- Job: the soft body of a 20 mm bellows suction cup for food packs. It seals on the pack, takes up 4 mm of height and 10 degrees of slope, and seals to the holder.
- Datum: plane of the free lip, heights upwards on the axis.
- Screw, fitted from the lip side: head 11 mm across, from 10.5 to 12.5, lower edge chamfered 0.4. Barrel 7.8 mm, narrowing to 7.4 mm from 16.7 to its end at 18.5. Tightening draws it up 1.9 mm.
- Washer, to be held centred before mounting: 15 mm across, hole 8.6 mm, from 19 to 20.4. The holder's flat face lies on its top.
- Load: -0.6 bar inside, 9.6 N pull.
- Neighbouring cups at 25 mm centres.
- Food contact; a torn-off scrap must trip a metal detector.
- 20,000 a year.

Food contact and a lip that follows sloping packs call for silicone of 30 Shore A; 14% iron powder makes scraps detectable. It is compression moulded, with split plates that part at the crest.

One fold gives the stroke. Its cones are 1.3 to 1.4 mm at their thinnest, and thicker waists and crest keep it round under vacuum. The skirt thins from 0.8 to 0.5 mm so that the rim yields first. Low ribs stay inside a smooth sealing band.

Both throats are 9.6 mm, so the 11 mm head passes with 15% stretch and then rests on a 45 degree ledge. The pocket's roof is at 13.4 mm. The drawn-up head therefore squeezes the 5.6 mm of rubber above it by 1 mm.

The 7.5 mm bore grips the barrel. An 8.7 mm collar holds the washer and ends level with its top. The dish round its root flattens under the squeeze and lifts the collar against the holder. The collar's bore flares to 8 mm to clear the barrel's end.

The model, in FreeCAD:

```python
"""Cup."""

import FreeCAD as App
import Part
from FreeCAD import Vector
from math import cos, radians, sin, tan

CUP_H = 19
LIP_D = 20
LIP_EDGE = 0.25
SKIRT_SLOPE = 42
WAIST_R = 1.2
CREST_D = 16.7
CREST_Z = 6.8
CREST_R = 1
LOWER_SLOPE = 45  # the fold's two cones
UPPER_SLOPE = 40
SEAM_W = 0.25  # trimmed flash round the crest, where the mould parts
SEAM_H = 0.05
NECK_UNDER_SLOPE = 35
NECK_FOOT_D = 14.9
NECK_FOOT_Z = 11
NECK_FOOT_R = 1
NECK_TOP_D = 15.4
NECK_TOP_R = 1.3
STUD_COUNT = 4
STUD_FIRST = 45
STUD_CIRCLE_D = 15.3
STUD_L = 3.1
STUD_R = 1
STUD_H = 0.6
LIP_LAND = 0.5  # the sealing rim
FACE_SLOPE = 38  # of the suction face
THROAT_D = 9.6  # inside both waists; the screw's head is buttoned in behind the upper one
THROAT_R = 1.4
CHAMBER_D = 13.2  # inside the crest
CHAMBER_SLOPE = 20
CORNER_R = 0.5  # of the chamber and the head's pocket
SEAT_T = 5.6  # the rubber between the pocket's roof and the washer
GRIP = 0.3  # the neck's bore is so much under the barrel
DISH_D = 12  # the washer lies on the neck outside it
DISH_H = 0.6  # at the collar's root
COLLAR_GRIP = 0.1  # over the washer's hole
COLLAR_MOUTH_D = 8  # flared, so that the barrel's nose passes freely and pinches no rubber
FLARE_L = 2.8  # down past the collar's root
COLLAR_LAND = 0.25  # its sealing rim
LEAD_SLOPE = 15  # of the collar's lead-in, from the axis
RIB_CIRCLES_D = (11.4, 13)
RIB_COUNT = 6
RIB_ARC = 45
RIB_R = 0.5
RIB_H = 0.2
BARREL_D = 7.8
DRAW = 1.9  # tightening draws the screw up so far, until its barrel's end stops on the holder's face
SQUEEZE = 1  # the last of that draw, with the head on the pocket's roof: 18% of the seat
HEAD_D = 11
HEAD_H = 2
CHAMFER = 0.4  # of the head, where it lies on the pocket's ledge
WASHER_HOLE_D = 8.6
WASHER_T = 1.4


def meet(a, slope_a, b, slope_b):
    """Where the lines through a and b cross; points are (radius, height), slopes in degrees."""
    m, n = tan(radians(slope_a)), tan(radians(slope_b))
    r = (b[1] - a[1] + m * a[0] - n * b[0]) / (m - n)
    return r, a[1] + m * (r - a[0])


def fold_corner(d, radius, lower_slope, upper_slope):
    """Where two cones meet that touch a ring of this outer diameter and edge radius, at the crest's height."""
    r, lower, upper = d / 2 - radius, radians(lower_slope), radians(upper_slope)
    return meet((r + radius * sin(lower), CREST_Z - radius * cos(lower)), lower_slope,
                (r + radius * sin(upper), CREST_Z + radius * cos(upper)), -upper_slope)


def at_radius(r, point, slope):
    """The point at radius r on the line through point."""
    return r, point[1] + (r - point[0]) * tan(radians(slope))


def lead_length(wide_d, narrow_d):
    """The length of a lead-in between two diameters."""
    return (wide_d - narrow_d) / 2 / tan(radians(LEAD_SLOPE))


BORE_D = BARREL_D - GRIP
COLLAR_D = WASHER_HOLE_D + COLLAR_GRIP
SEAT_Z = CUP_H - SEAT_T
WASHER_TOP_Z = CUP_H + WASHER_T
MOUTH_Z = WASHER_TOP_Z - FLARE_L
SCREW_Z = SEAT_Z + SQUEEZE - DRAW  # the head's bearing face, unmounted
LIP = (LIP_D / 2, LIP_EDGE)
CREST = fold_corner(CREST_D, CREST_R, LOWER_SLOPE, UPPER_SLOPE)
NECK_FOOT = (NECK_FOOT_D / 2, NECK_FOOT_Z)
NECK_TOP = (NECK_TOP_D / 2, CUP_H)
LOWER_WAIST = meet(LIP, -SKIRT_SLOPE, CREST, LOWER_SLOPE)
UPPER_WAIST = meet(CREST, -UPPER_SLOPE, NECK_FOOT, NECK_UNDER_SLOPE)
LIP_INSIDE = (LIP_D / 2 - LIP_LAND, 0)
CHAMBER = fold_corner(CHAMBER_D, CORNER_R, CHAMBER_SLOPE, CHAMBER_SLOPE)
FACE_TOP = at_radius(THROAT_D / 2, LIP_INSIDE, -FACE_SLOPE)
CHAMBER_FLOOR = at_radius(THROAT_D / 2, CHAMBER, CHAMBER_SLOPE)
CHAMBER_ROOF = at_radius(THROAT_D / 2, CHAMBER, -CHAMBER_SLOPE)
POCKET_FLOOR = (HEAD_D / 2, SCREW_Z - HEAD_H + CHAMFER)
LEDGE = at_radius(THROAT_D / 2, POCKET_FLOOR, 45)

ORIGIN = Vector(0, 0, 0)
AXIS = Vector(0, 0, 1)


def round_corner(before, corner, after, radius):
    """Start, middle and end of the arc that rounds a corner between two neighbours."""
    u = (before - corner).normalize()
    v = (after - corner).normalize()
    half = u.getAngle(v) / 2
    length = radius / tan(half)
    middle = (u + v).normalize() * (radius / sin(half) - radius)
    return [corner + u * length, corner + middle, corner + v * length]


def turned(points, radii):
    """Revolves a section of (radius, height) points; radii gives the rounding of its corners."""
    corners = [Vector(r, 0, z) for r, z in points]
    runs = []
    for i, point in enumerate(points):
        if point in radii:
            after = corners[(i + 1) % len(corners)]
            runs.append(round_corner(corners[i - 1], corners[i], after, radii[point]))
        else:
            runs.append([corners[i]])

    edges = []
    for run, following in zip(runs, runs[1:] + runs[:1]):
        if len(run) == 3:
            edges.append(Part.Arc(*run).toShape())
        edges.append(Part.LineSegment(run[-1], following[0]).toShape())
    return Part.Face(Part.Wire(edges)).revolve(ORIGIN, AXIS, 360)


def cup_outside():
    """The cup before it is hollowed: skirt with studs, fold, neck and collar."""
    end, straight, slant = STUD_L / 2, STUD_L / 2 - STUD_R, STUD_R * sin(radians(45))
    stud = Part.Face(Part.Wire([
        Part.Arc(Vector(0, end, 0), Vector(-slant, straight + slant, 0), Vector(-STUD_R, straight, 0)).toShape(),
        Part.LineSegment(Vector(-STUD_R, straight, 0), Vector(-STUD_R, -straight, 0)).toShape(),
        Part.Arc(Vector(-STUD_R, -straight, 0), Vector(-slant, -straight - slant, 0), Vector(0, -end, 0)).toShape(),
        Part.LineSegment(Vector(0, -end, 0), Vector(0, end, 0)).toShape(),
    ])).revolve(ORIGIN, Vector(0, 1, 0), 360)
    sunk = STUD_R - STUD_H
    stud_r = STUD_CIRCLE_D / 2 - sunk * sin(radians(SKIRT_SLOPE))
    stud_z = LIP_EDGE + (LIP_D - STUD_CIRCLE_D) / 2 * tan(radians(SKIRT_SLOPE)) - sunk * cos(radians(SKIRT_SLOPE))
    rim_d = COLLAR_MOUTH_D + 2 * COLLAR_LAND
    collar = [(COLLAR_D / 2, CUP_H), (COLLAR_D / 2, WASHER_TOP_Z - lead_length(COLLAR_D, rim_d)), (rim_d / 2, WASHER_TOP_Z)]

    body = turned([(0, 0), (LIP_D / 2, 0), LIP, LOWER_WAIST, CREST, UPPER_WAIST, NECK_FOOT, NECK_TOP,
                   *collar, (0, WASHER_TOP_Z)],
                  {LOWER_WAIST: WAIST_R, CREST: CREST_R, UPPER_WAIST: WAIST_R,
                   NECK_FOOT: NECK_FOOT_R, NECK_TOP: NECK_TOP_R})
    seam = Part.makeCylinder(CREST_D / 2 + SEAM_H, SEAM_W, Vector(0, 0, CREST_Z - SEAM_W / 2))
    stud.translate(Vector(stud_r, 0, stud_z))
    studs = [stud.rotated(ORIGIN, AXIS, STUD_FIRST + i * 360 / STUD_COUNT) for i in range(STUD_COUNT)]
    return body.fuse(seam).removeSplitter().multiFuse(studs).removeSplitter()


def cup_room():
    """The hollows of the cup: ribbed suction face, bellows chamber, the stepped bore for the screw and the dish round the collar."""
    pocket = [LEDGE, POCKET_FLOOR, (HEAD_D / 2, SEAT_Z), (BORE_D / 2, SEAT_Z)]
    mouth = [(BORE_D / 2, MOUTH_Z), (COLLAR_MOUTH_D / 2, WASHER_TOP_Z)]
    into_wall = Vector(sin(radians(FACE_SLOPE)), 0, cos(radians(FACE_SLOPE)))

    radii = {corner: THROAT_R for corner in (FACE_TOP, CHAMBER_FLOOR, CHAMBER_ROOF)}
    radii.update({corner: CORNER_R for corner in (CHAMBER, *pocket)})
    room = turned([(0, 0), LIP_INSIDE, FACE_TOP, CHAMBER_FLOOR, CHAMBER, CHAMBER_ROOF, *pocket, *mouth, (0, WASHER_TOP_Z)],
                  radii)

    ribs = []
    for d in RIB_CIRCLES_D:
        r, z = at_radius(d / 2, LIP_INSIDE, -FACE_SLOPE)
        centre = Vector(r, 0, z) + into_wall * (RIB_R - RIB_H)
        circle = Part.makeCircle(RIB_R, centre, Vector(0, 1, 0))
        rib = Part.Face(Part.Wire([circle])).revolve(ORIGIN, AXIS, RIB_ARC)
        for i in range(RIB_COUNT):
            ribs.append(rib.rotated(ORIGIN, AXIS, (360 / RIB_COUNT - RIB_ARC) / 2 + i * 360 / RIB_COUNT))
    room = room.cut(ribs)

    dish = turned([(COLLAR_D / 2, CUP_H - DISH_H), (DISH_D / 2, CUP_H), (COLLAR_D / 2, CUP_H)], {})
    return room.fuse(dish)


outside, room = cup_outside(), cup_room()
result = outside.cut(room).removeSplitter()
Part.show(result)
```
